A fixed guide is needed for an ejector rod, or blow air, through the middle of an air gripper. Heights start at the floor of the rear cap's socket.
- Inside: 6 H10 over the full length.
- Rear: socket 8 across, 5 deep, with a 7.5 x 1.5 O-ring.
- A piston with an 8 mm bore slides round it; its lip seal, for an 8 mm rod, runs between heights 11 and 20 at 0.6 MPa. A cam with an 8.2 bore follows.
- Front: cover plate with a 7.4 hole, underside at 49.3. It is fitted after the tube and must keep the tube in.
- The front end should be level with the finger seats at 59.3.
- It goes in from the front, through the seals.
- Unlubricated air; 1,500 a year.

A sliding seal outside and an ejector rod inside both want a smooth, rust-free surface. Drawn 304 tube is close to the shape already. It is reamed to 6 H10, turned at the ends, ground and polished.

The stem is 7.9 across, which slides in the 8 mm socket and piston and leaves a 0.95 wall. At height 49.0 it steps down to 7.0 to pass the plate's 7.4 hole. The plate then traps the shoulder with 0.3 mm of end play, so the tube needs no thread or clip of its own.

The rear end tapers over 1 mm at 20°, because it has to open the piston's lip seal and the O-ring without cutting them. Total length is 59.3. The front end's wall is only 0.5 mm, which is the price of the shoulder, and a hard knock can dent it.

The part in CadQuery (millimetres):

```python
"""Centre tube."""

from math import radians, tan
import cadquery as cq

SEAL_LEAD, SEAL_LEAD_ANGLE = 1.0, 20  # where a seal is pushed over an edge
SEAL_LEAD_R = SEAL_LEAD * tan(radians(SEAL_LEAD_ANGLE))
BODY_L = 36
CLIP_Z = 2.5
HEAD_H = 18
TOP_Z = BODY_L + HEAD_H
PLATE_T = 1
CLIP_T = 1.5
CAP_Z = CLIP_Z + CLIP_T
CAP_T = 4.7
SOCKET_DEPTH = 5
THROUGH_D, TUBE_TIP_D, TUBE_PROUD, TUBE_EDGE = 6, 7, 9, 0.15  # through-hole 6 H10
TUBE_D = 7.9
TUBE_END_PLAY = 0.3
TUBE_Z = CAP_Z + CAP_T - SOCKET_DEPTH
TUBE_L, TUBE_SHOULDER = TOP_Z + TUBE_PROUD - TUBE_Z, TOP_Z - PLATE_T - TUBE_END_PLAY - TUBE_Z

bore, stem, tip = THROUGH_D / 2, TUBE_D / 2, TUBE_TIP_D / 2
corners = [(bore + TUBE_EDGE, 0), (stem - SEAL_LEAD_R, 0), (stem, SEAL_LEAD), (stem, TUBE_SHOULDER), (tip, TUBE_SHOULDER), (tip, TUBE_L - TUBE_EDGE),
           (tip - TUBE_EDGE, TUBE_L), (bore + TUBE_EDGE, TUBE_L), (bore, TUBE_L - TUBE_EDGE), (bore, TUBE_EDGE)]
tube = cq.Workplane("XZ").polyline(corners).close().revolve(360, (0, 0), (0, 1))

result = tube
```
